A soft rubber wiper, 1.5 mm thick, sits on the end of a ball unit and needs something stiff to hold it flat.

Datum: the centre of the loaded ball, seen from the end. The rail's flank is 1 mm to one side; the wiper extends 22.5 mm to the other and 9 mm up and down. An M3 bolt at 17 mm out, 3 mm below the datum, clamps your part onto a 6.4 mm boss that is 0.1 mm lower than the rubber. A 3 mm pin, 17 mm out and 4 mm above, stands 1 mm past the boss. Your part must never touch the ground rail. Greased, indoors; 4,800 a year.

All this part does is spread one bolt's clamp over the rubber, so flat DC01 sheet is enough. It is laser cut, which needs no tool, then tumbled to take off the burr and blackened against rust.

At 1 mm thick it ends level with the pin. The plate is 21 x 18 mm. On the rail side it stops 1.5 mm outside the ball's centre, 2.5 mm from the rail's flank, so steel cannot reach the raceway and the rubber lip is free to bend. The other three edges line up with the wiper.

The holes are 3.4 mm for the bolt and 3.2 mm for the pin, which together stop it from turning. The corners are rounded to 1 mm.

The model, in CadQuery:

```python
"""Scraper plate."""

import cadquery as cq

END_HALF_H, END_Y = 9, 22.5
SCRAPER_PLATE_T = 1
SCRAPER_PLATE_Y = 1.5
BOLT_Y = 17
BOLT_Z = -3
BOLT_CLEAR = 3.4
PIN_Z = 4
PIN_CLEAR = 3.2


plate = (
    cq.Workplane("XY")
    .center((SCRAPER_PLATE_Y + END_Y) / 2, 0)
    .rect(END_Y - SCRAPER_PLATE_Y, 2 * END_HALF_H)
    .extrude(SCRAPER_PLATE_T)
    .edges("|Z")
    .fillet(SCRAPER_PLATE_T)
)
bolt_hole = (
    cq.Workplane("XY")
    .center(BOLT_Y, BOLT_Z)
    .circle(BOLT_CLEAR / 2)
    .extrude(SCRAPER_PLATE_T)
)
pin_hole = (
    cq.Workplane("XY")
    .center(BOLT_Y, PIN_Z)
    .circle(PIN_CLEAR / 2)
    .extrude(SCRAPER_PLATE_T)
)

result = plate.cut(bolt_hole).cut(pin_hole)
```
